- Stiffens the corner where an upright post stands on a horizontal beam. The post carries a torch cleaning station.
- Post and beam are both 60 × 60 × 4 mm steel tube with 8 mm corner radii, welded at a right angle.
- Datum: the corner between the post's face and the beam's top, on the tubes' centre plane.
- Free room: 170 mm up the post and 337 mm back along the beam.
- The weld in the corner itself is already made and must not be covered.
- Worst load: a torch pushes the station with 200 N along the beam, 685 mm above it.
- 40 needed each year.

A push of 200 N at 685 mm gives 137 N·m at the corner. I take it with a slanting flat plate instead of a full triangle, so the corner weld stays open.

The plate lands on the beam from 95 to 225 mm behind the post, and on the post from 62 to 150 mm up. Its middle line passes about 88 mm from the corner, so it carries at most 137 / 0.088 = 1.6 kN. The band is about 73 mm wide and 10 mm thick, which makes 2 N/mm². The gain is stiffness for the post, not strength.

Ten millimetres also sits well inside the 44 mm flat between the tubes' corner radii and leaves room for a fillet on both sides. It is one laser cut in S235, with four straight edges and no bend.

The model, in CadQuery:

```python
"""Brace, drawn lying: x = 0 is the post's face, y = 0 the beam's top with y up the post, and z = 5 the tubes' centre plane."""

import cadquery as cq

GUSSET_T = 10

result = (
    cq.Workplane("XY")
    .polyline([(-95, 0), (-225, 0), (0, 150), (0, 62)])
    .close()
    .extrude(GUSSET_T)
)
```
